Each of a survey boat's two fan pods is a round housing with a speed controller inside, closed by a flat metal plate. The plate bears directly on the rim, and a seal lies in a rebate 2 mm deep.

From the pod's axis, the rebate reaches out to a radius of 32 mm, but bends inward to stay 4.25 mm from the centre of each of four M3 screws. These are on a radius of 31 mm, at 45 degrees to the vertical. The pod's opening has a radius of 27 mm and keeps 8 mm from the same screw centres. The seal must not overhang the opening, where the controller passes. The rim is printed nylon, so the seal should push only lightly. Spray and rain hit the plate all day. We need 40 seals a year.

Because the plate lands on the rim, the seal's squeeze depends only on its thickness and the 2 mm rebate. A 3 mm sheet is compressed by a third. Closed-cell EPDM foam does that with little force on the nylon and does not soak up water.

The outer edge is drawn 0.2 mm inside the rebate, at a radius of 31.8 mm and 4.45 mm from the screw centres. The foam then drops in without riding up onto the rim, where it would hold the plate off. The inner edge follows the opening exactly. This leaves a band 4.8 mm wide between the screws and 3.55 mm where it passes inside them, so water coming along a screw is still outside the seal.

The band is laser-cut in one piece, which follows the four lobes without a joint. Corners are rounded to 1 mm.

The part in OpenSCAD (millimetres):

```openscad
// Pod gasket.

$fn = 180;

FIT = 0.2;  // play a side in printed sockets
FOAM = 3;
INSERT_BOSS = [8.5, 9.5];
POD_RIM_R = 27;
POD_SCREW_R = 31;
// the gasket's rebate in the rim; radius and length of the lobes that lead it inside the screws
POD_SEAL_R = 32;
POD_LOBE = [8, 5];

module diagonals(r) {
    for (a = [45, 135, 225, 315])
        rotate(a) translate([r, 0]) children();
}

// A disc that keeps that far from each of the pod's screws.
module round_pod_screws(radius, berth) {
    offset(r = 1) offset(delta = -1)
        difference() {
            circle(radius);
            diagonals(POD_SCREW_R) circle(berth);
        }
}

module band() {
    difference() {
        round_pod_screws(POD_SEAL_R - FIT, INSERT_BOSS[0] / 2 + FIT);
        round_pod_screws(POD_RIM_R, POD_LOBE[0]);
    }
}

linear_extrude(FOAM) band();
```
